A plastic encoder cover lets outside magnetic fields through, and the turn counter inside reads a weak magnet. Line the cover's walls so that such fields go round the boards.

Measured from the cover's open end and its middle:
- Inside of the cover: 13.4 x 18.4 at the open end, corners R0.5, walls leaning in by 0.5° a side.
- A gasket and its seat fill the first 2.4. Screw bosses begin at 21.9, and the barb of a rubber plug in the top wall at 21.6.
- Two circuit boards, 11.2 x 16.2, lie between 8.8 and 14.4.
- Metal posts of the encoder base reach 5.85 sideways and 8.3 up and down, to 8.8 from the open end.

The shield is bonded in before the cover goes on, and then slides over the boards. It bears no load. Indoor air, some damp. 4,000 a year, so tooling should stay simple.

A sleeve of soft steel does this with the least tooling. A plain DC01 strip, 0.5 thick, is sheared to length and wrapped round a mandrel, then zinc plated against damp. A drawn can would need several dies and gain little.

The sleeve is 18.9 long. It starts at 2.4, behind the gasket's seat, and stops at 21.3, which leaves 0.3 to the plug's barb and 0.6 to the screw bosses.

Its walls are straight while the cover's lean in, so the tight place is the far end. There the cover has closed in by 0.19 a side. I make the sleeve 12.92 x 17.92, which leaves 0.05 a side at that end and about 0.2 at the near end for the adhesive.

Inside it measures 11.92 x 16.92. The boards pass with 0.36 a side, and the metal posts with 0.1. Left loose, the near end could lie 0.2 to one side and strike the posts, so a stepped block in the cover's mouth holds the sleeve centred while the adhesive sets. The corners are R0.5 inside. The ends meet at the middle of the underside, with a seam of 0.3.

CAD program (build123d, mm):

```python
"""Magnetic shield.

Z starts at the sleeve's near end, 2.4 inside the cover's open end, and runs deeper into the cover. X and Y start at the cover's middle, with Y up.
A name that ends in _AT is a station, measured from the motor's flange face; the cover's open end is at 28.1.
"""

import math
from build123d import *

COVER_AT = 28.1
COVER_W = 15
COVER_H = 20
COVER_WALL = 0.8
COVER_DRAFT = 0.5
LOCATOR_L = 1
LAND_L = 1.4
BASE_END_AT = COVER_AT + LOCATOR_L + LAND_L
SCREEN_T, SCREEN_R, SCREEN_PLAY, SCREEN_SEAM, SCREEN_END_AT = 0.5, 0.5, 0.05, 0.3, 49.4


def slope(angle):
    return math.tan(math.radians(angle))


ROOM_W = COVER_W - 2 * COVER_WALL
ROOM_H = COVER_H - 2 * COVER_WALL
SCREEN_L = SCREEN_END_AT - BASE_END_AT
SCREEN_IN = round((SCREEN_END_AT - COVER_AT) * slope(COVER_DRAFT) + SCREEN_PLAY, 2)
SCREEN_W, SCREEN_H = ROOM_W - 2 * SCREEN_IN, ROOM_H - 2 * SCREEN_IN

with BuildPart() as screen:
    with BuildSketch():
        outline = RectangleRounded(SCREEN_W, SCREEN_H, SCREEN_R + SCREEN_T)
        offset(outline, -SCREEN_T, mode=Mode.SUBTRACT)
        with Locations((0, -SCREEN_H / 2)):
            Rectangle(SCREEN_SEAM, 4 * SCREEN_T, mode=Mode.SUBTRACT)
    extrude(amount=SCREEN_L)

result = screen.part
```
